- Sits between the moving lug and a fork cheek in a prosthetic ankle, takes side thrust, and is the end stop when the ankle leans or twists.
- All distances run along the pin from the pivot centre.
- The cheek's flat face is at 14 mm, with a round end of 12.5 mm radius about the pin. Above the pin it runs through a 1 mm corner radius into the slot's roof, 12.6 mm from the pin's axis.
- A bronze bushing, 12.5 mm across, ends at 13 mm on a 10 mm pin. The washer turns with it and must stay on it during assembly.
- The aluminium lug's flat face is at 11 mm, with a 14.2 mm radius. A 19.5 mm bore for a rubber bush, 20.3 mm across at its chamfered mouth, opens its middle. It swings 7° either way about the pivot centre, and must never touch the cheek.
- The fork is lowered over two of these, already in place, from above.
- Runs without service, in dust and damp. 6,000 needed a year.

Aluminium must not rub on aluminium here, and nobody will service the joint, so the washer is acetal, injection moulded in one shot.

The face toward the lug is a 7° cone. It starts 11.84 mm from the pivot centre at the bushing and reaches 12.59 mm at the rim, which is where the lug's face arrives at full lean. The lug therefore lands along a line of the cone and not on an edge. That line is 3.5 mm long, from the mouth of the lug's bore out to the washer's rim. A flat washer would be hit at its rim.

The rim is 24.5 mm across, just inside the cheek's 25 mm, so the cheek backs all of it. The back stands at 13.9 mm and leaves 0.1 mm of play. A shallow seat, 0.15 mm smaller than the bushing, holds the washer on its end, and the 10.4 mm bore clears the pin. A 0.6 mm chamfer at the back leads the fork over it, and clears the round corner under the slot's roof, which a square edge would foul by 0.1 mm.

The part in OpenSCAD (millimetres):

```openscad
// Side washer.

$fn = 96;

SIDE_TILT = 7;
LUG_HALF_W = 11;
SLOT_HALF_W = 14;
BALL_W = 9;
BUSHING_D = 12.5;
BUSHING_L = 8.5;
BUSHING_Y = (BALL_W + BUSHING_L) / 2;
SIDE_WASHER_D = 24.5;
SIDE_WASHER_BORE = 10.4;
SIDE_PLAY = 0.2;
PLASTIC_PRESS = 0.15;
LEAD_IN = 0.4;

// How far from the middle the lug's face stands at full tilt or twist, at that radius from the pin.
function lug_landing(r) = LUG_HALF_W * norm([1, tan(SIDE_TILT)]) + r * tan(SIDE_TILT);

seat = (BUSHING_D - PLASTIC_PRESS) / 2;
bore = SIDE_WASHER_BORE / 2;
rim = SIDE_WASHER_D / 2;
floor = BUSHING_Y + BUSHING_L / 2;
back = SLOT_HALF_W - SIDE_PLAY / 2;

module washer() {
    rotate_extrude()
        polygon([
            [bore, floor],
            [seat, floor],
            [seat, lug_landing(seat)],
            [rim, lug_landing(rim)],
            [rim, back - 1.5 * LEAD_IN],
            [rim - 1.5 * LEAD_IN, back],
            [bore, back]
        ]);
}

washer();
```
